The rear cover of a telepresence robot's head closes it behind the screen, lets out sound and heat, and is wiped daily; 50 are needed a year. With the tilt axis as datum, it meets a front bezel of 2.5 mm wall 66 mm ahead, whose arched outline is 245 mm wide and runs from 43 mm below to 134 mm above, and it is held by M3 nuts in a plate whose rear face is 54 mm ahead (±76 mm across; 17 below and 83 above). Inside, the tilt drive's motor reaches 66 mm to one side, 36 mm ahead, and its wheel 28 mm behind, within 34 mm of the middle; speakers sit 84 mm to each side, 33 above. A fixed drum of 52 mm radius and 56 mm width stands round the axis while the head swings 17° down and 27° up, and no finger may get in beside it. Ahead of the drum a tongue on the bezel, 56 mm wide and 30 mm below the axis, reaches back from the seam to 1.5 mm from the drum.

Openings on five sides and long bosses would need a costly mould, so at 50 a year the shell is printed in resin and painted. Walls are 3 mm measured across the head, which leaves about 2 mm square to the surface where the top slopes most, near the back; the back itself is 2.5 mm.

From the bezel's outline it tapers to 108 × 88 mm at 42 mm behind the axis, which still goes round the drive. A 3 mm lip enters the bezel with 0.3 mm of play and lines up the seam.

The neck slot is cut about the tilt axis, 53.5 mm in radius and 59 mm wide, so the gap to the drum stays 1.5 mm at every angle. Ahead of the drum it runs open to the seam, so that the shell slides on from behind; there the bezel's tongue closes it, with 1.5 mm at each side. A rim 2.5 mm thick stiffens the slot's sides.

Four 11 mm bosses reach forward to the plate. Their screws sit deep, on a 14 mm floor reached through a 7 mm bore, so M3 × 20 is long enough. Six slots of 22 × 3 mm on each side let the sound out, and four of 60 × 3 mm at the back the heat.

The model, in CadQuery:

```python
"""Head shell.

The numbers are the robot's: y backward, z up from the floor, with the tilt axis at y = 20, z = 1185.
The solid's own origin lies 82 mm ahead of that axis and 30 mm above it.
"""

import cadquery as cq

CLEAR = {3: 3.4, 4: 4.5, 5: 5.5, 6: 6.6, 8: 9.0}
SIDES = (-1, 1)  # left, right
SHEET = 2
NECK_Y = 20
NECK_TOP = 1140
FACE_Y = -62
SEAM_Y = -46
HEAD_WALL = 2.5
HEAD_ROWS = [(SEAM_Y, 122.5, 1142, 1319, 22), (-18, 110, 1145, 1312, 22), (10, 94, 1148, 1300, 22), (38, 75, 1154, 1281, 22), (62, 54, 1168, 1256, 20)]
CROWN, CHEEK_BULGE, CHIN = 0.233, 0.051, 0.037  # rise of the top, side and bottom arcs, in half widths
SCREEN_Z = 1215
SCREEN_PLATE_Y = -36
SCREEN_PLATE_Z = 1218
SHELL_BOSSES = [(s * 76, z) for s in SIDES for z in (1168, 1268)]
SHELL_BOSS_D, SHELL_BOSS_FLOOR, SHELL_BOSS_BORE = 11, 14, 7
HEAD_VENTS, HEAD_VENT_Z = (60, 3, 6, 4), 1235  # length, width, pitch and rows
SPEAKER_X = 84
TILT_Z = 1185
SHIELD_R = 52
SHIELD_W = 56
SHIELD_GAP = 1.5
NECK_SLOT_R, NECK_SLOT_W = SHIELD_R + SHIELD_GAP, SHIELD_W + 2 * SHIELD_GAP
COAMING_Z = 1153


def facing(y, x=0, z=0):
    """In the head, parallel to its face: y up, z forward."""
    return cq.Workplane("XZ", origin=(x, y, z))


def head_outline(y, half, bottom, top, radius, inset=0):
    """Four arcs with round corners, across the head at y."""
    x, low, high = half * (1 - CHEEK_BULGE), bottom + half * CHIN, top - half * CROWN
    wire = (
        facing(y)
        .moveTo(-x, low)
        .threePointArc((0, bottom), (x, low))
        .threePointArc((half, (low + high) / 2), (x, high))
        .threePointArc((0, top), (-x, high))
        .threePointArc((-half, (low + high) / 2), (-x, low))
        .close()
        .val()
    )
    wire = wire.fillet2D(radius, wire.Vertices())
    if inset:
        wire = wire.offset2D(-inset)[0]
    return facing(y).add(wire).toPending()


HEAD_ORIGIN = cq.Vector(0, FACE_Y, SCREEN_Z)  # on the face, at the middle of the screen

outline, back, plate = HEAD_ROWS[0][1:], HEAD_ROWS[-1], SCREEN_PLATE_Y + SHEET
skin = cq.Workplane(obj=cq.Solid.makeLoft([head_outline(*row).val() for row in HEAD_ROWS]))
bosses = facing(plate).pushPoints(SHELL_BOSSES).circle(SHELL_BOSS_D / 2).extrude(plate - back[0])

rows = [*HEAD_ROWS[:-1], (back[0] - HEAD_WALL, back[1] + 2, back[2] - 2, back[3] + 3, back[4])]
coaming = cq.Workplane(origin=(0, 0, NECK_TOP)).box(
    NECK_SLOT_W + 2 * HEAD_WALL, -2 * SEAM_Y, COAMING_Z - NECK_TOP, centered=(True, True, False)
)
room = (
    cq.Workplane(obj=cq.Solid.makeLoft([head_outline(*row, inset=HEAD_WALL + 0.5).val() for row in rows]))
    .cut(bosses)
    .cut(coaming)
)

shell = (
    skin.cut(room)
    .union(head_outline(SEAM_Y + 2, *outline, inset=2).extrude(2))  # rim
    .union(head_outline(SEAM_Y, *outline, inset=HEAD_WALL + 0.3).extrude(3))  # lip that enters the bezel
    .cut(head_outline(SEAM_Y + 2, *outline, inset=2 * HEAD_WALL).extrude(5))
    .cut(facing(plate).pushPoints(SHELL_BOSSES).circle(CLEAR[3] / 2).extrude(-SHELL_BOSS_FLOOR))
    .cut(
        facing(plate + SHELL_BOSS_FLOOR)
        .pushPoints(SHELL_BOSSES)
        .circle(SHELL_BOSS_BORE / 2)
        .extrude(plate - back[0])
    )
)

# neck slot
shell = shell.cut(
    cq.Workplane("YZ", origin=(0, NECK_Y, TILT_Z)).circle(NECK_SLOT_R).extrude(NECK_SLOT_W / 2, both=True)
).cut(
    cq.Workplane(origin=(0, FACE_Y, TILT_Z - NECK_SLOT_R)).box(
        NECK_SLOT_W, NECK_Y - FACE_Y, NECK_SLOT_R, centered=(True, False, False)
    )
)

# speaker grilles
for s in SIDES:
    shell = shell.cut(
        cq.Workplane("YZ", origin=(s * SPEAKER_X, -10, SCREEN_PLATE_Z))
        .rarray(1, 7, 1, 6)
        .slot2D(22, 3)
        .extrude(s * (outline[0] - SPEAKER_X))
    )

# vents
shell = shell.cut(
    facing(back[0], z=HEAD_VENT_Z)
    .rarray(1, HEAD_VENTS[2], 1, HEAD_VENTS[3])
    .slot2D(*HEAD_VENTS[:2])
    .extrude(2 * HEAD_WALL)
)

result = shell.translate(-HEAD_ORIGIN)
```
